Closes the motor space of a robot joint, and carries bearing, brake and electronics. Heights are from the housing's seat; angles from the wire channel.
- Housing: 92 mm bore below the seat, 112 mm room above. M4 screws on a 102 mm circle: 75°, 165°, 255°, 345°.
- Bearing 25 × 37 × 7 mm, height 0 to 7, held both ways by a ring 49 × 1.2 mm below it; three M2 on a 42 mm circle: 30°, 150°, 270°.
- Brake pin's bush at 90°: 7 × 6 mm, height 15, from radius 23.6; 80 N sideways.
- Solenoid: height 8.5, two M2, 37.2 mm out, 10.6 mm either side of 90°.
- At height 11: M2.5 spacers, 64 mm circle, 30°, 150°, 270°; M4 posts, 98 mm circle, 45°, 135°, 225°, 315°.
- Heat bracket: height 4, two M3 at x −36.5, y −16.5 and −23.5.
- Openings: 15 × 11 mm at 245°, radius 36; 16 mm wide at 0°, beyond radius 45.
- 6,000 yearly.

So many fixings at different heights would mean a lot of milling from solid. Die casting in A380 forms the bosses, the lug and both openings, and turning and tapping finish the seats.

The base is a 4 mm plate with a 91.96 mm pilot, 1.5 mm deep. The bearing's bore has a shoulder at the back and is 6.8 mm deep, so the 7 mm bearing stands 0.2 mm proud and the ring clamps it, not the plate. That holds the shaft endwise in both directions. A standard bearing may be up to 0.12 mm narrower: at 6.88 mm it still stands 0.08 mm proud, but in a bore 6.9 mm deep it would lie 0.02 mm below the mouth, and the ring would leave it loose.

The brake pin pushes sideways with 80 N, 11 mm above the plate. A lug 14 mm wide takes its bush, and a buttress ties the lug to the bearing hub. The lug is cored from below to avoid a thick lump in the casting.

Bosses rise to 11 mm for spacers and posts, and to 8.5 mm for the solenoid, with 4° of draft and machined tops. The heat bracket stands directly on the plate.

CAD program (CadQuery, mm):

```python
"""Large rear plate. The housing's seat is at z = 20, so heights above it are z - 20.
+x points to the wire channel; angles run anticlockwise from it, seen from above (+z)."""

import math
import cadquery as cq

PITCH = {2: 0.4}
CLEAR = {4: 4.5}
SLIP = 0.02
SEAT = 0.006
POCKET_DRAFT = 1.5
PLATE_DRAFT = 4
CAST_STOCK = 0.5
RETAINER_NIP = 0.2  # how far a bearing of full width stands proud under its clamp ring; a standard one may be 0.12 narrower
PIN_GAP = 0.6
SOLENOID_DROP = 2.5  # of its bosses under the others
SPACER_ANGLES = (30, 150, 270)
MOTOR_LEAD_ANGLE = 245

bolt, window = 4, 15
# Strain-wave unit, hat type, size 25
gear_r, gear_screw_r = 55, 51
rib_back, web = 20, 4
stator_r = 47
bearing_r, bearing_split, bearing_width = 18.5, 14.4, 7
star_r = 23
solenoid, solenoid_r = (20, 16, 13), 30.5  # frame: long, wide, high
guide, guide_bush_d = (6, 14), 7  # the lug that carries the brake pin: long, wide
spacer_r, post_r = 32, 49
post_angles, plate_screw_angles = (45, 135, 225, 315), (75, 165, 255, 345)
lead_r, lead_window = 36, (15, 11)

deck = rib_back + bearing_width + web  # top of the rear plate's bosses
hub_top = rib_back + bearing_width + 2
retainer_screw_r, retainer_r = bearing_r + 2.5, bearing_r + 6
solenoid_z = deck - SOLENOID_DROP
pin_z = solenoid_z + solenoid[2] / 2
guide_r = star_r + PIN_GAP
guide_top = pin_z + guide_bush_d / 2 + 2

BOSS_SPOT, BOSS_THREAD = 8, 4.6  # the spot faces on the rear plate's bosses, and the depth of its M2 threads
BRIDGE_X = (-40, -33)
BRIDGE_Y = -20
BRIDGE_SCREWS = 7


def tan(degrees):
    return math.tan(math.radians(degrees))


def circle_of(r, angles):
    """Points round the z axis."""
    return [(r * math.cos(math.radians(a)), r * math.sin(math.radians(a))) for a in angles]


def level(z):
    return cq.Workplane("XY", origin=(0, 0, z))


def turned(corners):
    """A solid of revolution through (r, z) corners."""
    return cq.Workplane("XZ").polyline(corners).close().revolve(360, (0, 0, 0), (0, 1, 0))


def rounded(long, wide, corner):
    return cq.Sketch().rect(long, wide).vertices().fillet(corner)


def drill_depth(d, depth):
    """How deep the tap drill's full diameter goes under a thread of that depth."""
    return depth + 2 * PITCH[d]


def tapped(d, depth):
    """A blind tapped hole from z = 0 downward, with its core hole and drill point."""
    core, end = (d - PITCH[d]) / 2, drill_depth(d, depth)
    return turned([(0, 0), (0, -end - core * tan(20)), (core, -end), (core, -depth), (d / 2, -depth), (d / 2, 0)])


solenoid_screws = [(side * (solenoid[1] / 2 + 2.6), solenoid_r + solenoid[0] / 3) for side in (1, -1)]
retainer_screws = circle_of(retainer_screw_r, SPACER_ANGLES)
bridge_screws = [((BRIDGE_X[0] + BRIDGE_X[1]) / 2, BRIDGE_Y + side * BRIDGE_SCREWS / 2) for side in (1, -1)]

# Places, height and thread of the bosses for cap posts, board spacers and solenoid
bosses = [
    (circle_of(post_r, post_angles), deck, bolt),
    (circle_of(spacer_r, SPACER_ANGLES), deck, 2.5),
    (solenoid_screws, solenoid_z, 2),
]

# The casting
under, parting, top = rib_back - 1.5 - CAST_STOCK, rib_back + web, hub_top
seat, floor, lean = rib_back - CAST_STOCK, rib_back + bearing_width - CAST_STOCK, tan(PLATE_DRAFT)
hub, eye = bearing_r + 2.5, bearing_split + 0.8

piece = turned([
    (bearing_r - 0.3, seat),
    (retainer_r - 0.3, seat),
    (retainer_r - 0.1, under),
    (stator_r - 0.6, under),
    (stator_r - 0.4, seat),
    (gear_r - 0.1, seat),
    (gear_r + 0.2, parting),
    (hub + (top - parting) * lean, parting),
    (hub, top),
    (eye + 0.25, top),
    (eye, floor),
    (bearing_r - 0.3 - (floor - seat) * lean, floor),
])
piece = (
    piece.edges("%CIRCLE")
    .filter(lambda e: abs(e.Center().z - parting) < 0.01 and e.radius() < retainer_r)
    .fillet(0.8)
)

for places, z, d in [*bosses, (retainer_screws, top - CAST_STOCK, 2)]:
    high = z + CAST_STOCK - parting
    cone = cq.Solid.makeCone(d / 2 + 1.5 + high * lean, d / 2 + 1.5, high)
    piece = piece.union(level(parting).pushPoints(places).eachpoint(cone))

# The lug that takes the brake pin's side load, and its buttress to the hub
for start, end, wide, high in (
    (guide_r, guide_r + guide[0], guide[1], guide_top),
    (bearing_r, guide_r + 2, guide[1] - 3, top),
):
    piece = piece.union(
        level(high)
        .center(0, (start + end) / 2)
        .placeSketch(rounded(wide, end - start, 1))
        .extrude(parting - high, taper=-POCKET_DRAFT)
    )

# cored from below
piece = piece.cut(
    level(under)
    .center(0, guide_r + 1)
    .placeSketch(rounded(guide[1] - 6, guide[0], 2))
    .extrude(top - 2.5 - under, taper=POCKET_DRAFT)
)

# Windows for the motor's leads and the wire channel
piece = piece.cut(
    level(under)
    .transformed(rotate=(0, 0, MOTOR_LEAD_ANGLE))
    .center(lead_r, 0)
    .placeSketch(rounded(lead_window[1], lead_window[0], 1.5))
    .extrude(parting - under, taper=PLATE_DRAFT)
)
piece = piece.cut(
    level(under)
    .center(stator_r - 2.5 + 20 / 2, 0)
    .placeSketch(rounded(20, window + 1, 2))
    .extrude(parting - under, taper=PLATE_DRAFT)
)

# The turned side: seat on the ribs, pilot, the retainer's recess, and the bore of the rear bearing.
# The plate is tightened last, with the gear turning slowly, so that the wave generator centres the shaft within the pilot's play.
pilot, bore, bore_floor = stator_r - 1 - SLIP, bearing_r + SEAT, rib_back + bearing_width
recess, mouth, pilot_face = retainer_r + 0.3, rib_back + RETAINER_NIP, rib_back - 1.5
piece = piece.cut(turned([
    (gear_r + 1, rib_back),
    (pilot, rib_back),
    (pilot, pilot_face + 0.4),
    (pilot - 0.4, pilot_face),
    (recess + 0.2, pilot_face),
    (recess, pilot_face + 0.2),
    (recess, mouth),
    (bore + 0.3, mouth),
    (bore, mouth + 0.3),
    (bore, bore_floor),
    (0, bore_floor),
    (0, rib_back - 5),
    (gear_r + 1, rib_back - 5),
]))

# Spot faces and holes of the bosses
thread = tapped(2, BOSS_THREAD).val()
for places, z, d in bosses:
    piece = piece.cut(level(z).pushPoints(places).circle(BOSS_SPOT / 2).extrude(1))
    if d > 2:
        piece = piece.copyWorkplane(level(z)).pushPoints(places).hole(d)
    else:
        piece = piece.cut(level(z).pushPoints(places).eachpoint(thread))

# The retainer's screws come from below
piece = piece.cut(level(mouth).pushPoints(retainer_screws).eachpoint(thread.mirror("XY")))

# Bush of the brake pin
piece = piece.cut(
    cq.Workplane("XZ", origin=(0, guide_r + guide[0] / 2, pin_z))
    .circle(guide_bush_d / 2)
    .extrude(guide[0] / 2 + 1, both=True)
)

piece = piece.copyWorkplane(level(deck)).pushPoints(bridge_screws).hole(2 * 1.5)
piece = piece.copyWorkplane(level(deck)).pushPoints(circle_of(gear_screw_r, plate_screw_angles)).hole(CLEAR[bolt])

result = piece
```
